A guide robot's body shell narrows to a waist under its chest. This part closes the back of the waist and holds the tops of the two shells below. Datum: floor midway between the wheels; y runs back, z up.

- Two steel uprights, 25 mm square, at x ±52.5, rear faces at y 70, with 3 mm screw holes at z 1,032.5.
- Back shell, 3 mm thick, ending at z 1,045; screws at x ±96, y 70, z 1,032.5. It must come off without this part.
- Front shell, 3 mm thick, meeting at y 0; screws at x ±96, y −36, z 1,090. It is open between x ±73.
- All six screws are 3.5 x 19 mm tapping screws.
- Outer surface flush with the back shell: half width 113 and depth 115 at z 1,010, 102 and 106 at z 1,140, as superellipses of exponent 2.6.
- The chest's underside crosses the back at z 1,123; no gap may show.
- A person leans on the shells with 100 N.
- Indoors, in plain view beside white shells; 100 a year.

The part has to be skin, bracket and screw anchor at once, so I print it in ABS, upright on its lower lip, and paint it. It runs from z 1,020 to 1,140, which takes it 17 mm past the chest's underside at the back.

Up to z 1,046 its outside steps in by 3.2 mm. The back shell laps over this 25 mm band, lies flush and slides off to the rear. The walls are 2.8 mm below the step and 3 mm above, except between the pads, and a thicker band joins them.

Two pads, 18 mm wide and up to z 1,096, reach in to the uprights. Their screw heads sit in 8 mm bores on 10 mm of plastic, hidden under the back shell. Two 10 mm bosses take the back shell's screws. Two ears, 15 mm high, reach forward inside the front shell on either side of its opening and take its screws. A 100 N push from the side that comes in at an ear's screw acts 106 mm ahead of the uprights' screws and 57.5 mm above them. It puts about 74 N of shear on each, 50 N across and 55 N up or down, and pulls one of them with about 101 N. A 3.5 mm tapping screw in steel bears that easily.

The side wall alone doesn't. Beside the pad the same push bends it with 13.5 N·m, and over its full height its section modulus is only about 240 mm³. That makes 56 MPa, where printed ABS breaks at about 35 MPa. So each ear runs on along the inside of the wall to its pad, as a rib 15 mm high and, with the wall, 15 mm deep, and the pads rise as high as the ribs. Rib and wall together then bend at about 17 MPa.

Between the pads a wall of 3 mm is too weak as well. The far upright's screw holds against the push with 101 N, 96 mm from the near pad's edge, and with 50 N, 36 mm ahead of the wall. Together they bend the wall beside the near pad with about 11.5 N·m, which would make 48 MPa. So from pad to pad it is 8 mm thick, thickened inward, from z 1,046 to 1,096. These 50 mm of height alone have a section modulus of 533 mm³, and bend at about 22 MPa.

The part in build123d (millimetres):

```python
"""Waist."""

import math
from functools import cache
from build123d import *

SHELL, BOND = 3, 0.18  # wall, and the glue line at a formed shell
FULLNESS = 2.6  # the skirt, made up of the front and back shells, is a superellipse in plan
HEM_Z = 235
SKIRT_TOP = 1140
SKIRT_ROWS = [
    (235, 250, 222, 250, 250, 222),
    (400, 229, 198, 229, 229, 198),
    (520, 210, 174, 213, 210, 174),
    (640, 189, 157, 197, 188, 157),
    (760, 167, 143, 173, 164, 143),
    (880, 145, 129, 135, 140, 129),
    (1010, 122, 113, 93, 118, 115),
    (1140, 104, 102, 51, 106, 106),
]
HIP_FRONT, HIP_BACK, HIP_RISE = 560, 715, 90  # a ledge round the skirt, below this part, climbs from front to back
SEAM_DRAFT, SKIRT_PAST = 0.03, 18  # each half leans in from the seam to leave its tool
WAIST_Z, WAIST_LAP, WAIST_EAR_Z = 1045, 25, 1090  # the back half ends under the chest, so that it slides off
WAIST_RIB, WAIST_BACK = 15, 8  # depth of the ribs and of the wall between the pads, from the outside
NOTCH_HALF = 73
GAP = 0.8
SHELL_PILOT = 2.8
DECK_Z = HEM_Z
DECK_T = 6
DECK = DECK_Z + DECK_T
TUBE = 25
UPRIGHT_X = 52.5
UPRIGHT_Y = 57.5


def sin(degrees):
    return math.sin(math.radians(degrees))


def cos(degrees):
    return math.cos(math.radians(degrees))


def frame(origin, z=(0, 0, 1), x=None):
    return Plane(origin=origin, x_dir=x, z_dir=z).location


def point(place, *xyz):
    return (place * Pos(*xyz)).position


def way(place, *xyz):
    return (point(place, *xyz) - place.position).normalized()


def block(x0, x1, y0, y1, z0, z1):
    return Solid.make_box(abs(x1 - x0), abs(y1 - y0), abs(z1 - z0), Plane(origin=(min(x0, x1), min(y0, y1), min(z0, z1))))


def rod(d, start, along, length):
    return Solid.make_cylinder(d / 2, length, Plane(origin=start, z_dir=along))


def bores(d, spots, z0, z1, place=Location()):
    """Round tools along the z of place, one at each spot."""
    return [rod(d, point(place, x, y, z0), way(place, 0, 0, z1 - z0), abs(z1 - z0)) for x, y in spots]


def through(rows, at):
    """The row at a given first value, on smooth curves through all rows."""
    k = min(max(sum(r[0] <= at for r in rows) - 1, 0), len(rows) - 2)
    before, a, b, after = rows[max(k - 1, 0)], rows[k], rows[k + 1], rows[min(k + 2, len(rows) - 1)]
    h = b[0] - a[0]
    t = (at - a[0]) / h
    slope = lambda p, q, i: (q[i] - p[i]) / (q[0] - p[0]) * h
    return [(1 + 2 * t) * (1 - t) ** 2 * a[i] + t * (1 - t) ** 2 * slope(before, b, i) + t * t * (3 - 2 * t) * b[i] + t * t * (t - 1) * slope(a, after, i) for i in range(1, len(a))]


def reach(a, b, n, angle):
    """Radius of a superellipse with half axes a and b, at an angle from a."""
    return (abs(cos(angle) / a) ** n + abs(sin(angle) / b) ** n) ** (-1 / n)


def steps(start, end, count):
    return [start + (end - start) * k / count for k in range(count + 1)]


def ease(t):
    t = min(max(t, 0), 1)
    return t * t * (3 - 2 * t)


def hip_drop(angle):
    return (HIP_BACK - HIP_FRONT) * ease(-sin(angle) / 0.7)


def skirt_point(angle, z):
    """On the skirt's outside; the angle runs from the left seam, and is negative in front."""
    cone, waist, front, cone_back, waist_back = through(SKIRT_ROWS, z)
    ahead = sin(angle) < 0
    slim = ease((z + hip_drop(angle) - HIP_BACK) / HIP_RISE + 0.5)
    a, b = cone + (waist - cone) * slim, front if ahead else cone_back + (waist_back - cone_back) * slim
    r = reach(1, 1, FULLNESS, angle)
    draft = SEAM_DRAFT * abs(sin(angle)) * cos(angle) ** 2
    return Vector(a * r * cos(angle) * (1 - draft), b * r * sin(angle), z)


def skirt_normal(angle, z):
    return (skirt_point(angle + 0.05, z) - skirt_point(angle - 0.05, z)).cross(skirt_point(angle, z + 0.5) - skirt_point(angle, z - 0.5)).normalized()


def skirt_spot(angle, z, out=0):
    normal = skirt_normal(angle, z)
    return frame(skirt_point(angle, z) + normal * out, normal, Vector(0, 0, 1).cross(normal))


@cache
def skirt_body(side, inset=0):
    """The back (side 1) or front (-1) half of the skirt, set in by inset, and running on past its seam and ends."""
    rows = []
    for share in steps(0, 1, 64):
        points = []
        for angle in steps(0, 180, 32):
            z = HEM_Z - SKIRT_PAST + share * (SKIRT_TOP - HEM_Z + 2 * SKIRT_PAST) - hip_drop(side * angle) * sin(180 * share)  # the rows follow the ledge
            normal = skirt_normal(side * min(max(angle, 0.1), 179.9), z)
            flat = Vector(normal.X, normal.Y, 0)
            points.append(skirt_point(side * angle, z) - flat * (inset / flat.length**2))
        beyond = lambda p: Vector(p.X + math.copysign(SEAM_DRAFT * SKIRT_PAST, p.X), -side * SKIRT_PAST, p.Z)
        rows.append([beyond(points[0]), *points, beyond(points[-1])])
    skin = Face.make_surface_from_array_of_points(rows, tol=0.12, min_deg=3, max_deg=3)
    hem, *seams, top = skin.edges().sort_by(Axis.Z)
    chords = [Edge.make_line(edge @ 0, edge @ 1) for edge in (hem, top)]
    return Solid(Shell([skin, Face(Wire([hem, chords[0]])), Face(Wire([top, chords[1]])), Face(Wire([*seams, *chords]))])).fix()


WAIST_SCREW_Z = WAIST_Z - WAIST_LAP / 2
HEM_SCREWS, WAIST_SCREWS, EAR_SCREWS = ([skirt_spot(a, z) for a in (angle, 180 - angle)] for angle, z in ((45, DECK + 22), (35, WAIST_SCREW_Z), (-30, WAIST_EAR_Z)))
ONE = [(0, 0)]
HATCH_HOLE = 4
WAIST_SEAT = frame((0, UPRIGHT_Y + TUBE / 2 + 10, WAIST_SCREW_Z), (0, 1, 0), (1, 0, 0))
WAIST_HOLES = [(-UPRIGHT_X, 0), (UPRIGHT_X, 0)]

# Screwed to the uprights, it carries the skirt's back on into the chest and holds the tops of both halves
low, shelf, top = WAIST_Z - WAIST_LAP, WAIST_Z + 6, WAIST_EAR_Z + 6
with BuildPart() as waist:
    add(skirt_body(1))
    add(block(-150, 150, BOND / 2, 150, low, SKIRT_TOP), mode=Mode.INTERSECT)
    add([block(-150, 150, -1, 150, low - 1, WAIST_Z + GAP) - skirt_body(1, SHELL + BOND)], mode=Mode.SUBTRACT)
    pads = [block(x - 9, x + 9, UPRIGHT_Y + TUBE / 2, 150, low, top) for x, _ in WAIST_HOLES] + [boss for spot in WAIST_SCREWS for boss in bores(10, ONE, -18, 0, spot)]
    ears = [block(s * (NOTCH_HALF + 5), s * 150, -60, 15, WAIST_EAR_Z - 9, top) for s in (-1, 1)]
    add([skirt_body(1, 2 * SHELL) - pads - ears, (skirt_body(1, SHELL) & block(-150, 150, -1, 150, shelf, SKIRT_TOP + 1)) - pads - ears], mode=Mode.SUBTRACT)
    # Ribs carry a side push from the ears to the pads, and a thick wall carries it on to the far pad; they are rooted halfway into the skin
    ribs = [block(s * UPRIGHT_X, s * 150, 10, 150, WAIST_EAR_Z - 9, top) for s in (-1, 1)]
    add([(rib & skirt_body(1, SHELL / 2)) - skirt_body(1, WAIST_RIB) for rib in ribs])
    back = block(-UPRIGHT_X, UPRIGHT_X, UPRIGHT_Y, 150, WAIST_Z + 1, top)
    add([(back & skirt_body(1, SHELL / 2)) - skirt_body(1, WAIST_BACK)])
    add([(ear & skirt_body(-1, SHELL + BOND)) - block(-150, 150, 1, 20, low, SKIRT_TOP) for ear in ears])
    add([hole for spot in WAIST_SCREWS + EAR_SCREWS for hole in bores(SHELL_PILOT, ONE, -25, 0, spot)], mode=Mode.SUBTRACT)
    add(bores(HATCH_HOLE, WAIST_HOLES, -10, 0, WAIST_SEAT) + bores(8, WAIST_HOLES, 0, 40, WAIST_SEAT), mode=Mode.SUBTRACT)

result = waist.part
```
